At each end of a row of three LR44 cells in a toy, something must press on the outer cell and carry up to 160 mA to a 0.4 mm wire soldered on the far side of the battery bay's floor. Between the bay's plastic end wall and the cell's face there is 1.2 mm at the floor with cells of full length, and the wall leans away from them by 0.5° for draft; cells may be 0.4 short each, which adds 0.6 per end, and ribs that begin 3 mm either side of the cell's axis stop the row 0.25 nearer the wall. The floor is 1 mm thick, its far face lies 6.9 from the cell's axis, and a slot 2.5 wide along the end wall leads through it, where the wall's far edge is bevelled by 0.3; 400,000 pieces a year, used indoors and fitted by hand.

A gap of 1.2 mm that may grow to 1.8 is too shallow for a coil, so the contact is a bowed leaf lying along the end wall. It is stamped from 0.1 mm spring-hard 301 and nickel plated, so that solder takes.

The root stands in the slot, the crest meets the cell on its axis, and the tip slides on the wall. Free, it should rise 0.75 more than when fitted, so it still touches the shortest row. At about 2 N over a span of 10.9, the crest carries 5.5 N mm / 0.0083 mm³ = 660 MPa. When the row meets its stop, 0.25 further on, that rises by a third to 880 MPa, still below the yield of the spring-hard temper.

The tail is 2.4 wide for the slot. The leaf widens to 5 at the crest, where bending is greatest, and so still passes between the ribs. Beyond the floor, a 2.1 mm tab folds over to hold the piece, and its 1 mm eye takes the wire.

CAD program (build123d, mm):

```python
"""Contact. A bowed leaf with a solder tab; x runs along the strip, with the cell's axis at x = 7.2, and z rises toward the cell from the bay's end wall at its floor. The tip slides on that wall, which has leaned back to z = -0.1 there."""

import math
from build123d import *

CELL_Y = 7.2
BAY_R = 5.9
BAY_WALL = 1.0
CONTACT_T, CONTACT_W, CONTACT_TAIL = 0.1, 5, 2.4
CONTACT_ROOT, CONTACT_ANGLE, CONTACT_R, CONTACT_LEG = 1.9, 12.4, 1.0, 5.5  # x of the first bend; the bow as three cells of 5.4 squeeze it
CONTACT_TAB, CONTACT_EYE, CONTACT_FOLD = 2.1, 1, 4 * CONTACT_T  # the tab is folded over the bay's wall, and the wire is soldered in its eye
BAY_BACK = CELL_Y - BAY_R - BAY_WALL


def slope(angle):
    return math.tan(math.radians(angle))


def post(at, way, d, length, draft=0.5):
    """A round boss or hole, d across at its start, that widens along way."""
    plane = Plane(at, z_dir=way)
    return Solid.make_cone(d / 2, d / 2 + length * slope(draft), length, plane) if draft else Solid.make_cylinder(d / 2, length, plane)


CONTACT_RISE = (CELL_Y - CONTACT_ROOT) / math.cos(math.radians(CONTACT_ANGLE)) - 2 * CONTACT_R * math.radians(CONTACT_ANGLE)  # the straight between the bends
CONTACT_END = BAY_BACK + CONTACT_FOLD - (CONTACT_FOLD + CONTACT_T / 2) * math.pi / 2 - CONTACT_TAB  # of the tab before it is folded
CONTACT_TAPER = 4  # the leaf widens over this length toward its crest, from both ends
folded = True

t, a = CONTACT_T, CONTACT_ANGLE
with BuildPart() as leaf:
    with BuildSketch(Plane.XZ):
        with BuildLine():
            flat = Line((BAY_BACK + CONTACT_FOLD if folded else CONTACT_END, t / 2), (CONTACT_ROOT, t / 2))
            up = JernArc(flat @ 1, flat % 1, CONTACT_R + t / 2, a)
            rise = PolarLine(up @ 1, CONTACT_RISE, a)
            over = JernArc(rise @ 1, rise % 1, CONTACT_R + t / 2, -2 * a)
            leg = PolarLine(over @ 1, CONTACT_LEG, -a)
            if folded:
                turn = JernArc(flat @ 0, (-1, 0), CONTACT_FOLD + t / 2, 90)
                PolarLine(turn @ 1, CONTACT_TAB, -90)
        trace(line_width=t)
    extrude(amount=CONTACT_W, both=True)
    root, tip, taper = (up @ 1).X + 0.3, (leg @ 1).X - 0.3, CONTACT_TAPER * math.cos(math.radians(a))
    edge = [(-5, CONTACT_TAIL), (root, CONTACT_TAIL), (root + taper, CONTACT_W), (tip - taper, CONTACT_W), (tip, CONTACT_TAIL), (tip + 1, CONTACT_TAIL)]
    with BuildSketch():
        Polygon(*[(x, -w / 2) for x, w in edge], *[(x, w / 2) for x, w in edge[::-1]], align=None)
    extrude(amount=4, both=True, mode=Mode.INTERSECT)
    eye = ((-1, 0, CONTACT_EYE - CONTACT_FOLD - CONTACT_TAB), (1, 0, 0)) if folded else ((CONTACT_END + CONTACT_EYE, 0, -1), (0, 0, 1))
    add(post(*eye, CONTACT_EYE, 2, 0), mode=Mode.SUBTRACT)

result = leaf.part
```
